- Part of the welded underframe of a machine base that holds an oil tank, pumps and an injection unit. It passes the load to a levelling mount.
- It fits between two long sills whose facing sides are 910 mm apart. They are 120 mm high, with their underside 45 mm above the floor.
- Datum: the outer long sill's inner face. The mount's centre is 200 mm from it.
- The mount's top plate is 160 mm along this piece and 115 mm across, with an M20 stud that only keeps it in place.
- Load: about 10 t on eight mounts, doubled for an uneven floor: 25 kN on one.
- A floor plate is welded on top of the long sills.
- 320 a year.

This is a short beam with a point load near one end. With both ends taken as hinged, the moment is 25 kN x 200 x 710 / 910 = 3.9 kNm.

A hollow section of S235, 120 mm high, 100 mm wide and 8 mm thick, sees about 45 MPa at the mount, with the stud's hole and the round corners counted. The height equals that of the long sills, so top and bottom run flush.

The width is chosen for the mount. Its 115 mm plate is wider than the section, so it reaches across the whole flat of the bottom wall. The corners are rounded to 16 mm, so this flat ends 34 mm from the middle, 12 mm short of the middle of each upright wall. The mount is far stiffer than the 8 mm wall, which bows up off it in the middle, so the load gathers at the flat's two edges. Half the load on that lever, 12.5 kN x 12 mm = 150 Nm, bends the bottom wall: about 100 MPa over the plate's 160 mm less the stud's hole, which S235 stands with its 235 MPa.

The piece is sawn square to 910 mm and has one 20 mm hole, in the bottom wall only, 200 mm from one end. It is then welded between the sills and painted with the base. Turned end for end, it fits both sides of the base.

CAD program (FreeCAD, mm):

```python
"""Cross sill."""

import FreeCAD as App
import Part
from FreeCAD import Vector

BASE_Y = (-575, 1545)
SILL_W = 100
SILL_Z = (45, 165)
SILL_WALL = 8
MOUNT_IN = 200


def oblong(u, v, radius, length):
    box = Part.makeBox(length, u, v, Vector(0, -u / 2, -v / 2))
    return box.makeFillet(radius, [e for e in box.Edges if e.BoundBox.XLength > length / 2])


def tube(u, v, wall, length):
    """A hollow section to EN 10219, u by v about the axis."""
    outer = oblong(u, v, 2 * wall, length)
    inner = oblong(u - 2 * wall, v - 2 * wall, wall, length)
    return outer.cut(inner)


SILL_Y = (BASE_Y[0] + SILL_W / 2, sum(BASE_Y) / 2, BASE_Y[1] - SILL_W / 2)
CROSS_SILL_L = SILL_Y[1] - SILL_Y[0] - SILL_W

height = SILL_Z[1] - SILL_Z[0]
sill = tube(SILL_W, height, SILL_WALL, CROSS_SILL_L)
sill = sill.cut(Part.makeCylinder(20 / 2, height / 2, Vector(MOUNT_IN, 0, -height / 2)))

result = sill
Part.show(result)
```
